Each welding station of a robot's table has a base that carries everything holding the work. This is the left one. Datum: its centre; x right, y to the rear.

- Work: a frame of six tubes, with centre lines at y = -225, 108 and 215 and at x = -297, 53 and 263.
- On top: 16 tube supports (two M6 screws 52 mm apart, two 6 mm dowels 22 mm apart), nine clamp stands (two M6, 52 mm apart) and four lifting cylinders (two M5). Feet are 8 mm thick, screws 20 mm long, dowels half sunk.
- Below: table rails at x = ±350, with M8 threads at y = -173 and 251 and dowels at y = 15. The table is open between them.
- 26 air tubes of 8 mm come up from below.
- The 350 A welding current returns through the supports to a lug on M8.
- Each clamp pulls with 190 N.
- 60 a year.

Clamp forces close on themselves: a cylinder pulls up on the plate and the tube pushes down beside it. The plate carries little more than weight, so its thickness comes from the fasteners. An M6 x 20 screw through an 8 mm foot needs 12 mm of thread, and a dowel sits 10 mm deep. 15 mm holds both and still leaves 6 mm under the sunk M8 heads.

S235 conducts the return current and takes threads well. The plate is 740 x 680 mm, laser-cut with seven 32 mm holes for the air tubes. Threads and dowel holes are made in a jig, so supports go on without measuring. The M8 counterbores are milled.

It is painted, but the seats of supports and lug are masked. Paint there would force the current through the screws. The lug's thread is at the rear edge, away from the work.

CAD program (CadQuery, mm):

```python
"""Left fixture plate."""

import cadquery as cq

SIDES = (-1, 1)
CLEAR = {3: 3.4, 4: 4.5, 5: 5.5, 6: 6.6, 8: 9, 10: 11, 12: 13.5}
COUNTERBORE = {3: 6.5, 4: 8, 5: 10, 6: 11, 8: 15, 10: 18}
DOWEL = 6
STATION_X, STATION_Y = 495, 355
FIXTURE_L, FIXTURE_W, FIXTURE_T = 740, 680, 15
FIXTURE_BOLT_X, FIXTURE_BOLTS_Y = 350, (182, 606)
FIXTURE_DOWEL_Y = 370
TUBE_HOLE = 32
RETURN_STUD_Y = 672  # welding return lead
EAR_BOLT = 26
RISER_LOW, RISER_HIGH = 44, 54
LOCATOR_DOWEL = 11
CLAMP_REACH = 36
EJECTOR_BOLT = 16.25
FRONT_TUBE, CROSS_TUBE, REAR_TUBE = 130, 463, 570
LEFT_TUBE, STAY, RIGHT_TUBE, END_STOP_X = {-1: -792, 1: 201}, {-1: -442, 1: 398}, {-1: -232, 1: 757}, {-1: -165, 1: 814}
CLAMPS = {
    -1: [(-738, FRONT_TUBE - CLAMP_REACH, 0, RISER_LOW, 270, 0), (-335, FRONT_TUBE - CLAMP_REACH, 0, RISER_LOW, 180, 1), (LEFT_TUBE[-1] - CLAMP_REACH, 240, 270, RISER_LOW, 90, 2),
         (LEFT_TUBE[-1] - CLAMP_REACH, 428, 270, RISER_HIGH, 270, 2), (STAY[-1] - CLAMP_REACH, 288, 270, RISER_LOW, 90, 3), (-650, REAR_TUBE + CLAMP_REACH, 180, RISER_HIGH, 0, 4),
         (-310, REAR_TUBE + CLAMP_REACH, 180, RISER_HIGH, 180, 4), (RIGHT_TUBE[-1] + CLAMP_REACH, 310, 90, RISER_LOW, 90, 5), (-400, CROSS_TUBE + CLAMP_REACH, 180, RISER_LOW, 180, 3)],
    1: [(243, FRONT_TUBE - CLAMP_REACH, 0, RISER_LOW, 270, 0), (644, FRONT_TUBE - CLAMP_REACH, 0, RISER_LOW, 270, 1), (LEFT_TUBE[1] - CLAMP_REACH, 255, 270, RISER_LOW, 90, 2),
        (LEFT_TUBE[1] - CLAMP_REACH, 435, 270, RISER_HIGH, 270, 2), (STAY[1] - CLAMP_REACH, 296, 270, RISER_LOW, 90, 3), (285, REAR_TUBE + CLAMP_REACH, 180, RISER_HIGH, 0, 4),
        (359, CROSS_TUBE + CLAMP_REACH, 180, RISER_LOW, 0, 3), (678, REAR_TUBE + CLAMP_REACH, 180, RISER_HIGH, 90, 6), (RIGHT_TUBE[1] + CLAMP_REACH, 310, 90, RISER_LOW, 90, 5),
        (RIGHT_TUBE[1] + CLAMP_REACH, 498, 90, RISER_LOW, 270, 5)],
}
EJECTORS = {
    -1: [(LEFT_TUBE[-1], FRONT_TUBE, 270, 0), (RIGHT_TUBE[-1], FRONT_TUBE, 270, 1), (RIGHT_TUBE[-1], REAR_TUBE, 270, 5), (LEFT_TUBE[-1], REAR_TUBE, 90, 6)],
    1: [(LEFT_TUBE[1], 155, 270, 0), (RIGHT_TUBE[1], FRONT_TUBE, 270, 1), (RIGHT_TUBE[1], REAR_TUBE, 90, 6), (LEFT_TUBE[1], REAR_TUBE, 90, 4)],
}
TUBE_HOLES = {
    -1: [(-640, 60), (-440, 60), (-735, 335), (-540, 390), (-550, 635), (-290, 390), (-715, 642)],
    1: [(420, 60), (785, 60), (258, 345), (490, 330), (445, 638), (715, 410), (600, 640)],
}
LOCATORS = {
    -1: [(-845, FRONT_TUBE, 0, "Low"), (-668, FRONT_TUBE, 0, "High"), (-540, FRONT_TUBE, 0, "Low"), (LEFT_TUBE[-1], 205, 90, "Low"), (LEFT_TUBE[-1], 510, 90, "Low"),
         (-605, CROSS_TUBE, 0, "High"), (STAY[-1], 250, 90, "Low"),
         (STAY[-1], 400, 90, "Low"), (-340, CROSS_TUBE, 0, "Low"), *[(RIGHT_TUBE[-1], y, 90, "Low") for y in (230, 430)], *[(x, REAR_TUBE, 0, "Low") for x in (-700, -488, -376)],
         *[(END_STOP_X[-1], y, 0, "Stop") for y in (FRONT_TUBE, REAR_TUBE)]],
    1: [*[(x, FRONT_TUBE, 0, "Low") for x in (378, 482, 690)], *[(x, REAR_TUBE, 0, "Low") for x in (252, 395, 502, 614, 712)], *[(x, CROSS_TUBE, 0, "Low") for x in (315, 538)],
        *[(LEFT_TUBE[1], y, 90, "Low") for y in (222, 402, 510)], *[(STAY[1], y, 90, "Low") for y in (223, 330)], *[(RIGHT_TUBE[1], y, 90, "Low") for y in (272, 532)],
        *[(END_STOP_X[1], y, 0, "Stop") for y in (FRONT_TUBE, REAR_TUBE)]],
}


def diagonal(half):
    return [(side * half, side * half, 0) for side in SIDES]


def ear_bolts():
    return [(0, side * EAR_BOLT, 0) for side in SIDES]


def fixture_bolts():
    return [(side * FIXTURE_BOLT_X, y - STATION_Y) for side in SIDES for y in FIXTURE_BOLTS_Y]


def locator_dowels():
    return [(0, side * LOCATOR_DOWEL, 0) for side in SIDES]


def fixture_holes(station, users, points):
    """On the plate: that pattern under each clamp, locator or ejector."""
    return [
        (cq.Location((x - station * STATION_X, y - STATION_Y, 0), (0, 0, 1), turn) * cq.Location(point)).toTuple()[0][:2]
        for x, y, turn, *_ in users
        for point in points
    ]


def fixture_dowels():
    return [(side * FIXTURE_BOLT_X, FIXTURE_DOWEL_Y - STATION_Y) for side in SIDES]


station = -1

plate = (
    cq.Workplane("XY")
    .rect(FIXTURE_L, FIXTURE_W)
    .extrude(FIXTURE_T)
    .edges("|Z")
    .fillet(3)
    .faces(">Z")
    .workplane(origin=(0, 0, FIXTURE_T))
    .pushPoints([(x - station * STATION_X, y - STATION_Y) for x, y in TUBE_HOLES[station]])
    .hole(TUBE_HOLE)
    .pushPoints(fixture_bolts())
    .cboreHole(CLEAR[8], COUNTERBORE[8], 9)
    .pushPoints(fixture_holes(station, CLAMPS[station] + LOCATORS[station], ear_bolts()))
    .hole(6)
    .pushPoints(fixture_holes(station, LOCATORS[station], locator_dowels()) + fixture_dowels())
    .hole(DOWEL)
    .pushPoints(fixture_holes(station, EJECTORS[station], diagonal(EJECTOR_BOLT)))
    .hole(5)
    .pushPoints([(0, RETURN_STUD_Y - STATION_Y)])
    .hole(8)
)

result = plate
```
